Front half of the balancing robot's drive module, and the spine its bricks press onto. X from the middle, Y from the floor, Z forward from the seam with the back half.

Closing screws, 2.2 mm: (0, 13.8), (±22.6, 52), (±16, 128). Centred on the seam lie steel pins across, 2 mm, at Y 28 (16 long), 40.5 and 52 (36 long, all up to 0.5 over); bearing blocks 24 square, R8, in both sides at Y 28; motors 20.1 × 15.1 × 25, upright at X ±10.9 from Y 67.4, clamped by a plate that rests at Z -7.7, with screws at (±23.3, 75). Crown gears, 18 across at Y 52, are thrust inward; their backs stand at X ±6.25. A 25 × 37 × 7 cell goes in front, from Y 96.2. The circuit board's front face stands at Z -11.2, from Y 58.6 up; a thumb on its switch or the charging plug pushes it forward.

Bricks: 8 mm stud grid on Z 20, 3.2 lower below Y 28 and, outside X 20, below Y 68; six studs on top at Y 136; side pin holes at Z 16, Y 76 to 132. Gear forces reach 8 N. Greased; 30,000 yearly.

The whole drive lies on the seam, so I make an open trough into which pins, gears and motors drop from one side, with nothing to shim. At 30,000 a year it is moulded, in ABS with 2 mm walls and half a degree of draft. Two side slides form pin holes and bearing windows, and a third the top studs.

The long pins' seats measure 36.6 mm, so a pin 0.5 over its length still drops in. A 1.4 mm middle rib and ribs from X 16.6 to 19 carry them. The motors lie in ribs at Y 70 and 80, cut 0.01 mm over the can, and another rib takes their front bosses.

The motor pinions push the crown gears' rims inward. A wall about 12 mm wide, from Y 59.4 to 61, stands less than 0.1 mm behind both rims at the seam, so they can't tilt out of mesh. A 1.4 mm lip reaches past the seam and keeps the grease in.

The model, in CadQuery:

```python
"""Front shell."""

import math
import cadquery as cq

PITCH = 8
PLATE = 3.2
CELL = PITCH / 2
GAP = 0.1  # outlines lie this far inside the grid
WALL = 1.5
EDGE = 0.2  # break on top edges, lead-in on studs
STUD_D, STUD_H, STUD_BORE = 4.85, 1.7, 2.8
WEB = 1
HOLE_D = 4.8
RECESS_D = 6.2
RECESS_H = 0.8
HOLE_L = PITCH - 2 * GAP - RECESS_H  # from its mouth to the edge that a pin snaps behind
LEAD_IN = 0.3
DRAFT = 0.5
LEAN = math.tan(math.radians(DRAFT))
AXLE_Z = 28
MODULE_W, MODULE_D, MODULE_Z0, MODULE_Z1 = 56 - 2 * GAP, 20, 8, 136
SHELL, SHELL_R, SHELL_LIP = 2, 2, 1.4
STEP_X, STEP_Y, FOOT_Y = 20, 68, 28  # the front lies one plate further in outside and below these
NOTCH_Y = 56
SIDE_HOLES = range(76, 133, PITCH)
SIDE_HOLE_Z = 16
STRIP_X, STRIP_Z = 18.7, 12.4  # inner faces of the strips that hold the pin holes
RELIEF_X, RELIEF_W = (19.8, MODULE_W / 2 - HOLE_L), 5.6  # room for a pin's barbs at the end of each hole
BLOCK_W = 24
BLOCK_R = 8
RIB, GEAR_RIB = 1.4, (16.6, 19)
CASE_SCREWS = [(0, 13.8), (-22.6, 52), (22.6, 52), (-16, 128), (16, 128)]
PILOT_D = 1.75
BOSS_D = 4.4
CASE_SCREW_L = 9.5
GEAR_M = 0.5
PINION_N = 10
IDLER_N = 36
OUTPUT_N = 40
IDLER_Z = AXLE_Z + GEAR_M * (OUTPUT_N + PINION_N) / 2
CROWN_Z = IDLER_Z + GEAR_M * (IDLER_N + PINION_N) / 2
THRUST_WALL = (12.15, 59.4, 61)  # width, from and to: it backs both crown gears' rims behind their mesh, so that they can't tilt away
GEAR_PIN_D = 2
GEAR_PIN_L = 36
STUB_PIN_L = 16
GEAR_PIN_ROOM = 0.6  # end room in the pins' seats: ISO 2338 lets a pin be 0.5 over its length
JOURNAL_D = 7.4
MOTOR_X, MOTOR_Z = 10.9, 67.4
MOTOR_D = 20.1
MOTOR_FLATS = 15.1
MOTOR_L = 25
MOTOR_BOSS = 6.1
CRADLES = (70, 80)
CRADLE_PLAY = 0.01
CLAMP_Z = 7.7
CLAMP_SCREWS = [(-23.3, 75), (23.3, 75)]
BOARD_Z = 11.2
FAR = 200


def cells(nx, ny, z=0, x=0, y=0):
    """Centres of a field of nx by ny studs."""
    return [(x + (i - (nx - 1) / 2) * PITCH, y + (j - (ny - 1) / 2) * PITCH, z) for i in range(nx) for j in range(ny)]


def drafted(x0, x1, y0, y1, z0, z1, grow=False):
    """A block of these sizes at z0 whose sides lean in by the draft, or out."""
    lean = (z1 - z0) * (-LEAN if grow else LEAN)
    return cq.Workplane("XZ", origin=(x0, y1, z0)).wedge(
        x1 - x0, z1 - z0, y1 - y0, lean, lean, x1 - x0 - lean, y1 - y0 - lean, centered=False
    )


def post(d, x, y, z0, z1, grow=False):
    """A round post of diameter d at z0 that narrows by the draft toward z1, or widens."""
    height = z1 - z0
    end = d / 2 + height * (LEAN if grow else -LEAN)
    return cq.Workplane(obj=cq.Solid.makeCone(d / 2, end, height, cq.Vector(x, y, z0)))


def box(x0, x1, y0, y1, z0, z1):
    return cq.Workplane(origin=(x0, y0, z0)).box(x1 - x0, y1 - y0, z1 - z0, centered=False)


def studs(places, hollow=False):
    """Studs at the points of a workplane."""
    stud = cq.Workplane().circle(STUD_D / 2).extrude(STUD_H).faces(">Z").edges().chamfer(EDGE)
    if hollow:
        stud = stud.cut(cq.Workplane().circle(STUD_BORE / 2).extrude(STUD_H))
    shape = stud.val()
    return places.eachpoint(lambda loc: shape.moved(loc), True)


SIDE_IN, FACE_IN = MODULE_W / 2 - SHELL, MODULE_D - SHELL
FRONT_STUDS = [(x, y, MODULE_D - PLATE * (y < FOOT_Y or abs(x) > STEP_X and y < STEP_Y)) for x, y, _ in cells(7, 15, y=72)]
TOP_STUDS = [(z, x) for x, z, _ in cells(3, 2, y=1.5 * PITCH)]


def rib(x0, x1, y0, y1, z0=0):
    return drafted(min(x0, x1), max(x0, x1), y0, y1, z0, MODULE_D, grow=True)


def seam_ring(outer, inner, z0, z1):
    """A band along the seam, so far outside and inside the wall's inner face."""
    x, y0, y1 = SIDE_IN, MODULE_Z0 + SHELL, MODULE_Z1 - SHELL
    return box(-x - outer, x + outer, y0 - outer, y1 + outer, z0, z1).cut(
        box(-x + inner, x - inner, y0 + inner, y1 - inner, z0, z1)
    )


def block_window(side):
    return (
        cq.Workplane("YZ", origin=(side * (SIDE_IN - WEB), AXLE_Z, 0))
        .rect(BLOCK_W + GAP, BLOCK_W + GAP)
        .extrude(side * FAR)
        .edges("|X")
        .fillet(BLOCK_R + GAP / 2)
    )


def pin_relief(side, y):
    """The pocket behind a pin hole, cored from the seam and open toward it; the strip's inner wall stops whatever is pushed straight in."""
    r, (x0, x1), more = RELIEF_W / 2, sorted(side * x for x in RELIEF_X), (SIDE_HOLE_Z + SHELL_LIP) * LEAN
    return (
        cq.Workplane("YZ")
        .moveTo(y - r, SIDE_HOLE_Z)
        .threePointArc((y, SIDE_HOLE_Z + r), (y + r, SIDE_HOLE_Z))
        .lineTo(y + r + EDGE, -SHELL_LIP)
        .lineTo(y - r - EDGE, -SHELL_LIP)
        .close()
        .extrude(MODULE_W, both=True)
        .intersect(drafted(x0 - more, x1 + more, 0, FAR, -SHELL_LIP, MODULE_D))
    )


def along_x(d, length, x, y):
    """A cylinder along x, centred at x and y on the seam."""
    return cq.Workplane("YZ", origin=(x, y, 0)).circle(d / 2).extrude(length / 2, both=True)


# The room in the shell, less its ribs
room = drafted(-SIDE_IN, SIDE_IN, MODULE_Z0 + SHELL, MODULE_Z1 - SHELL, 0, MODULE_D)
room = room.intersect(box(-FAR, FAR, 0, MODULE_Z1, 0, FACE_IN))
room = room.cut(rib(-RIB / 2, RIB / 2, 0, CRADLES[1]))
for side in (1, -1):
    room = room.cut(rib(side * GEAR_RIB[0], side * GEAR_RIB[1], 0, NOTCH_Y))
    room = room.cut(rib(side * STRIP_X, side * MODULE_W, SIDE_HOLES[0] - CELL + GAP, FAR, STRIP_Z))
room = room.cut(box(-FAR, FAR, 0, FOOT_Y + SHELL, FACE_IN - PLATE, FAR))
room = room.cut(rib(-FAR, FAR, MOTOR_Z - RIB, MOTOR_Z - 0.15))  # carries the motors' front bosses
for y in CRADLES:
    room = room.cut(rib(-FAR, FAR, y - RIB / 2, y + RIB / 2))
room = room.cut(
    rib(-STRIP_X - GAP, STRIP_X + GAP, MOTOR_Z + MOTOR_L + 0.2, MOTOR_Z + MOTOR_L + 0.2 + RIB, MOTOR_BOSS / 2 + 0.3)
)  # end stop
for side in (1, -1):
    room = room.cut(box(*sorted((side * (STEP_X - SHELL), side * FAR)), 0, STEP_Y + SHELL, FACE_IN - PLATE, FAR))
for x, y in CASE_SCREWS:
    room = room.cut(post(BOSS_D, x, y, 0, MODULE_D, grow=True))
    if abs(x) > STRIP_X:
        room = room.cut(rib(math.copysign(STRIP_X - 1, x), x, y - BOSS_D / 2 + 0.4, y + BOSS_D / 2 - 0.4))
    if x:
        room = room.cut(
            rib(math.copysign(min(abs(x), STRIP_X - 1), x), math.copysign(FAR, x), y - WEB / 2, y + WEB / 2, SHELL)
        )

# The shell's outside
part = drafted(-MODULE_W / 2, MODULE_W / 2, MODULE_Z0, FAR, 0, MODULE_D + 1)
part = part.intersect(box(-FAR, FAR, 0, MODULE_Z1, 0, MODULE_D).edges(">Y and >Z").fillet(SHELL_R))
part = part.cut(box(-FAR, FAR, 0, FOOT_Y, MODULE_D - PLATE, FAR))
for side in (1, -1):
    part = part.cut(box(*sorted((side * (STEP_X - GAP), side * FAR)), 0, STEP_Y, MODULE_D - PLATE, FAR))
part = part.cut(room)
part = part.union(seam_ring(SHELL / 2 - GAP / 2, 0, -SHELL_LIP, 0))
wide, y0, y1 = THRUST_WALL  # it also backs the board against a thumb on the switch or the charging plug
part = part.union(drafted(-wide / 2, wide / 2, y0, y1, GAP - BOARD_Z, FACE_IN + GAP, grow=True))
for x, y in CLAMP_SCREWS:
    part = part.union(post(BOSS_D, x, y, -SHELL_LIP / 2, STRIP_Z + GAP, grow=True))
    part = part.union(post(BOSS_D - 2 * GAP, x, y, -CLAMP_Z, 0, grow=True))
    part = part.union(
        drafted(*sorted((x, math.copysign(SIDE_IN + GAP, x))), y - WALL, y + WALL, -SHELL_LIP / 2, STRIP_Z + GAP, grow=True)
    )

# Gear pin seats, bearing windows and pin holes
for y, length in ((CROWN_Z, GEAR_PIN_L), (IDLER_Z, GEAR_PIN_L), (AXLE_Z, STUB_PIN_L)):
    part = part.cut(along_x(GEAR_PIN_D + 0.02, length + GEAR_PIN_ROOM, 0, y))
for side in (1, -1):
    part = part.cut(along_x(JOURNAL_D + 0.8, PITCH, side * GEAR_RIB[1], AXLE_Z))
    part = part.cut(block_window(side))
    for y in SIDE_HOLES:
        part = part.cut(pin_relief(side, y))
    outside = cq.Plane((side * MODULE_W / 2, 0, SIDE_HOLE_Z), (0, 1, 0), (side, 0, 0))
    part = (
        part.copyWorkplane(cq.Workplane(outside))
        .pushPoints([(y, 0) for y in SIDE_HOLES])
        .cboreHole(HOLE_D, RECESS_D, RECESS_H, HOLE_L + LEAD_IN)
    )
part = part.union(studs(cq.Workplane("ZX", origin=(0, MODULE_Z1, 0)).pushPoints(TOP_STUDS)))

# Seats for the motors' cans and front bosses
flats = MOTOR_FLATS / 2 + CRADLE_PLAY
for side in (1, -1):
    seat = cq.Workplane("ZX", origin=(side * MOTOR_X, MOTOR_Z, 0))
    can = seat.circle(MOTOR_D / 2 + CRADLE_PLAY).extrude(MOTOR_L + GAP)
    part = part.cut(can.intersect(box(-FAR, FAR, 0, FAR, -flats, flats)))
    boss = cq.Workplane("ZX", origin=(side * MOTOR_X, MOTOR_Z, 0))
    part = part.cut(boss.circle(MOTOR_BOSS / 2 + CRADLE_PLAY).extrude(SHELL, both=True))

for x, y, z in [(x, y, 0) for x, y in CASE_SCREWS] + [(x, y, -CLAMP_Z) for x, y in CLAMP_SCREWS]:
    part = part.cut(post(PILOT_D + GAP, x, y, z, z + CASE_SCREW_L))
part = part.union(studs(cq.Workplane().pushPoints(FRONT_STUDS), hollow=True))

result = part
```
